This is the upper half of the rear differential's housing in a small radio-controlled car. It also carries the rear suspension's upper links and shock bracket. Datum: differential centre; x along the axle, y toward the car's middle, z up.

- Lower half: joint at z 0, 2 mm screws at (±12.4, ±10.5).
- Axle bearings: 12 mm outside, |x| 8.7 to 12.2. Pinion bearing: 8 mm, y 15.7 to 18.7.
- Turning inside: 19.4 mm case; 27 mm ring gear at x 3.5 to 8.3; 11.7 mm pinion up to y 14.4.
- Link screws: x ±13.55, z 11.25, seating at y −2.25 and entering toward +y.
- Shock bracket: face at y −14; 2 mm screws at (x, z) ±3.3, 13 and ±8, 16.5; 2.6 mm spigots, 2 long, at ±7.4, 12.4.
- Loads: 0.37 N m at the ring gear; 17 N upward on the bracket.
- A cover slopes overhead from z 19 at y 5 to z 7 at y 20.
- 20 a year.

One piece has to hold three bearings on two crossing axes and offer screw faces in two directions. Printed PA12 gives that shape without tooling. Printing alone is too coarse for split bearing seats, so these are milled, 0.05 mm under the bearings' size, to 11.95 and 7.95 mm. Printed at that size, they would leave the cutter nothing to take off, and a print that comes out 0.2 mm wide would hold the bearings loosely. So they are printed with 0.3 mm of stock on every face, 11.35 and 7.35 mm across. The cutter also takes their shoulders back, to |x| 12.25 and to y 15.65 and 18.75, 0.05 mm clear of the bearings. The lower half's seats need the same 0.3 mm, which is asked of its designer.

The shell follows what turns inside. A 31.4 mm drum covers the ring gear's side with a 1.5 mm wall, and the other side steps down to 24 mm. Two thin ribs run round the drum.

The bracket's pad is a solid block, 20.4 mm wide, merged into the drum. Its upper screws get pilots 8.5 mm deep; the lower pair has 4.8 mm. The 3 mm spigot holes leave 0.4 mm of play, so that two printed pieces go together.

The link lugs are 5 mm thick, enough for a 4 mm thread. The flange under the joint screws is 4 mm thick, and their heads stand on top of it, in the open.

The model, in CadQuery:

```python
"""Rear gearbox lid."""

import math
import cadquery as cq


def sin(degrees):
    return math.sin(math.radians(degrees))


def cos(degrees):
    return math.cos(math.radians(degrees))


DROOP = 15  # the wheel centres hang this far under the differentials
GAP = 0.2  # round printed pieces
BEVEL_MODULE = 0.8
RING_TEETH = 33
CASE_D = 19.4
MR84 = (4, 8, 3)
MR128 = (8, 12, 3.5)
DIFF_SEAT_X = 8.7
PINION_SEAT_Y = 15.7
PINION_BACK_Y = 14.4
END_FLOAT = 0.1
DRUM_R, DRUM_X, BOX_HALF, BOX_LID_H = 15.7, -4, 10.3, 4
BOX_SCREWS = [(12.4, 10.5), (-12.4, 10.5), (12.4, -10.5), (-12.4, -10.5)]
GUARD_X = 21
ARM_PIVOT = (13, -12)
ARM_L = 41
HUB_LOW, HUB_HIGH = (-3.6, -12), (-13.2, 15.5)  # arm and link pivots, from the kingpin at wheel centre
ARM_ANGLE = math.degrees(math.asin((DROOP + ARM_PIVOT[1] - HUB_LOW[1]) / ARM_L))
HUB_X = ARM_PIVOT[0] + ARM_L * cos(ARM_ANGLE) - HUB_LOW[0]
LINK_L = 30
LINK_ANGLE = 21
LINK_Y = -4
LINK_PIVOT = (HUB_X + HUB_HIGH[0] - LINK_L * cos(LINK_ANGLE), HUB_HIGH[1] - DROOP + LINK_L * sin(LINK_ANGLE))
SHOULDER_L = 3.5
PILOT_D = 1.6
CLEAR_D = 2.3
PRINTED_UNDER = 0.05
MILL_STOCK = 0.3  # on every face of the bearing seats, for the cutter to take off
TOWER_SCREWS = [(11.3, 13.2), (8, 16.5), (-8, 16.5), (-11.3, 13.2)]
BRACKET_BACK = -14
BRACKET_HOLES = [(3.3, 13), (-3.3, 13)]
BRACKET_PILOTS, BRACKET_PILOT, PAD_HALF, PAD_BACK = [(7.4, 12.4), (-7.4, 12.4)], (3, 2), 10.2, -4.5  # the gearbox lid's pad
SIDES = (1, -1)


def lever(plane, a, ra, b, rb):
    """Two circles and the tangents between them."""
    heading = math.degrees(math.atan2(b[1] - a[1], b[0] - a[0]))
    spread = math.degrees(math.acos((ra - rb) / math.dist(a, b)))
    on = lambda c, r, angle: (c[0] + r * cos(heading + angle), c[1] + r * sin(heading + angle))
    return (
        plane.moveTo(*on(a, ra, -spread))
        .lineTo(*on(b, rb, -spread))
        .threePointArc(on(b, rb, 0), on(b, rb, spread))
        .lineTo(*on(a, ra, spread))
        .threePointArc(on(a, ra, 180), on(a, ra, -spread))
        .close()
    )


def rod_x(d, start, end):
    """A round boss or hole on the x axis."""
    return cq.Workplane("YZ", origin=(start, 0, 0)).circle(d / 2).extrude(end - start)


def rod_y(d, start, end, centre=(0, 0)):
    """A round boss or hole along y, centred on (x, z)."""
    return cq.Workplane("XZ", origin=(centre[0], start, centre[1])).circle(d / 2).extrude(start - end)


def bore(centre, d, start, end, lead=0.3):
    """A hole along y from its mouth at start, with a lead-in chamfer."""
    depth = end - start
    return (
        cq.Workplane("XY", origin=(centre[0], start, centre[1]))
        .polyline([(0, 0), (d / 2 + lead, 0), (d / 2, lead), (d / 2, depth), (0, depth)])
        .close()
        .revolve(360, (0, 0, 0), (0, 1, 0))
    )


def about(middle, size):
    return middle - size / 2, middle + size / 2


def both(half):
    return -half, half


def gearbox_shell():
    shell = (
        rod_x(2 * DRUM_R, DRUM_X, BOX_HALF)
        .faces(">X").edges().fillet(2)
        .union(rod_x(24, -BOX_HALF, DRUM_X))
        .union(rod_x(MR128[1] + 3.4, *both(DIFF_SEAT_X + MR128[2] + 0.9)))
        .union(rod_y(16.2, 0, 16.2))
        .union(rod_y(MR84[1] + 3.4, 0, PINION_SEAT_Y + MR84[2] + 1.2))
    )
    for x in (-2.8, 2.8):  # ribs round the drum
        shell = shell.union(rod_x(2 * DRUM_R + 0.6, *about(x, 0.9)))
    return shell


DIFF_SEAT = (DIFF_SEAT_X, DIFF_SEAT_X + MR128[2] + END_FLOAT / 2 - MILL_STOCK)
PINION_SEAT = about(PINION_SEAT_Y + MR84[2] / 2, MR84[2] + END_FLOAT - 2 * MILL_STOCK)


def gearbox_room():
    return (
        rod_x(CASE_D + 1, *both(DIFF_SEAT[0]))
        .union(rod_x(BEVEL_MODULE * RING_TEETH + 2, 2.5, DIFF_SEAT[0]))
        .union(rod_x(MR128[1] - PRINTED_UNDER - 2 * MILL_STOCK, *both(DIFF_SEAT[1])))
        .union(rod_x(MR128[1] - 1.4, *both(GUARD_X)))
        .union(rod_y(13, 0, PINION_BACK_Y + GAP))
        .union(rod_y(MR84[1] - PRINTED_UNDER - 2 * MILL_STOCK, *PINION_SEAT))
        .union(rod_y(MR84[1] - 1.4, 0, 25))
    )


lid = gearbox_shell().intersect(cq.Workplane("XY").box(40, 50, 20, centered=(True, True, False)))
for x, y in BOX_SCREWS:
    lid = lid.union(lever(cq.Workplane("XY"), (x, y), 2.25, (0.6 * x, 0.7 * y), 2.8).extrude(BOX_LID_H))

face = LINK_Y + SHOULDER_L / 2
for side in SIDES:
    pivot = (side * LINK_PIVOT[0], LINK_PIVOT[1])
    lug = lever(cq.Workplane("XZ", origin=(0, face, 0)), pivot, 2.4, (side * 8, 7.5), 3.2).extrude(-5)
    lid = lid.union(lug).cut(bore(pivot, PILOT_D, face, face + 5))

lid = lid.union(
    cq.Workplane("XY")
    .box(2 * PAD_HALF, PAD_BACK - BRACKET_BACK, TOWER_SCREWS[1][1] - 6, centered=(True, False, False))
    .translate((0, BRACKET_BACK, 6))
)
lid = lid.cut(
    cq.Workplane("XY")
    .box(2 * PAD_HALF, BRACKET_BACK + 18, 10, centered=(True, False, False))
    .translate((0, -18, 6))
)
for centre in TOWER_SCREWS[1:3]:
    lid = lid.union(rod_y(4.3, BRACKET_BACK, PAD_BACK, centre))
    lid = lid.cut(bore(centre, PILOT_D, BRACKET_BACK, PAD_BACK - 1))
for centre in BRACKET_HOLES:
    lid = lid.cut(bore(centre, PILOT_D, BRACKET_BACK, BRACKET_BACK + 4.8))
for centre in BRACKET_PILOTS:
    lid = lid.cut(bore(centre, BRACKET_PILOT[0], BRACKET_BACK, BRACKET_BACK + BRACKET_PILOT[1] + 0.3))

screws = cq.Workplane("XY").pushPoints(BOX_SCREWS)
lid = lid.cut(screws.circle(4.1 / 2).extrude(20 - BOX_LID_H).translate((0, 0, BOX_LID_H)))
lid = lid.cut(screws.circle(CLEAR_D / 2).extrude(BOX_LID_H))
lid = lid.cut(gearbox_room())

result = lid
```
